A quadcopter motor's rotor hangs on this shaft. All heights are on its axis, from the motor's mounting face, upward.

- It runs in two ball bearings with 3 mm bores, 4 mm wide, lying at 0 to 4 and 7.5 to 11.5 mm. It must slide through them by hand, so that no fitting force passes through the balls and the rotor can be taken out.
- Its upper end is pressed for good into a blind aluminium hole of 2.97 mm that opens at 12 mm. The hole is reamed to 16.7 mm; its flat floor, 2.8 mm across, lies at 17.2 mm.
- A DIN 6799 clip of size 2.3, 0.6 mm thick, retains it under the lower bearing with 0.1 mm of end play.
- The propeller pulls it upward with up to 11 N.
- Below the mounting face there is a clear hole, 7.5 mm wide and 4 mm deep.
- 1,600 are needed a year.

One diameter can serve both fits. At 2.99 mm the shaft has 0.01 mm of play in the bearings and is 0.02 mm tight in the 2.97 mm hole. Such small differences call for grinding. Because the inner rings can creep on a sliding fit, the surface should be hard, so I take stainless steel 420, turned, hardened and then ground.

The shaft is 19.1 mm long, from -1.9 to 17.2 mm, where it sits on the hole's floor. Its upper end has a 0.6 mm lead. This starts the press and keeps the full diameter clear of the narrower drilled end. The lower end has a 0.3 mm chamfer to find the bearings.

The clip's groove is 2.3 mm in diameter and 0.7 mm wide, just below the mounting face. Under it, 1.2 mm of shaft remains: 11 N over π x 2.3 x 1.2 mm² is only 1.3 MPa in shear.

CAD program (build123d, mm):

```python
"""Motor shaft."""

from build123d import *

BEARING_ID = 3
END_PLAY = 0.1
SHAFT_PLAY = 0.01  # the shaft slides through its bearings by hand, so no force passes through their balls and the rotor pulls out once the clip is off
SHAFT_D = BEARING_ID - SHAFT_PLAY
SHAFT_SPAN = (-1.9, 17.2)
SHAFT_TIPS = (0.3, 0.6)
CLIP_GROOVE_D = 2.3
CLIP_T = 0.6
CLIP_GROOVE_W = 0.7
CLIP_Z = -END_PLAY - CLIP_T


def turned(section):
    """A solid of revolution about z, from its section (r, z)."""
    with BuildPart() as part:
        with BuildSketch(Plane.XZ):
            Polygon(*section, align=None)
        revolve(axis=Axis.Z)
    return part.part


r, (low, high), (tip, lead) = SHAFT_D / 2, SHAFT_SPAN, SHAFT_TIPS
groove = (CLIP_Z, CLIP_Z + CLIP_GROOVE_W)

result = turned([(0, low), (r - tip, low), (r, low + tip), (r, groove[0]), (CLIP_GROOVE_D / 2, groove[0]), (CLIP_GROOVE_D / 2, groove[1]), (r, groove[1]), (r, high - lead), (r - lead, high), (0, high)])
```
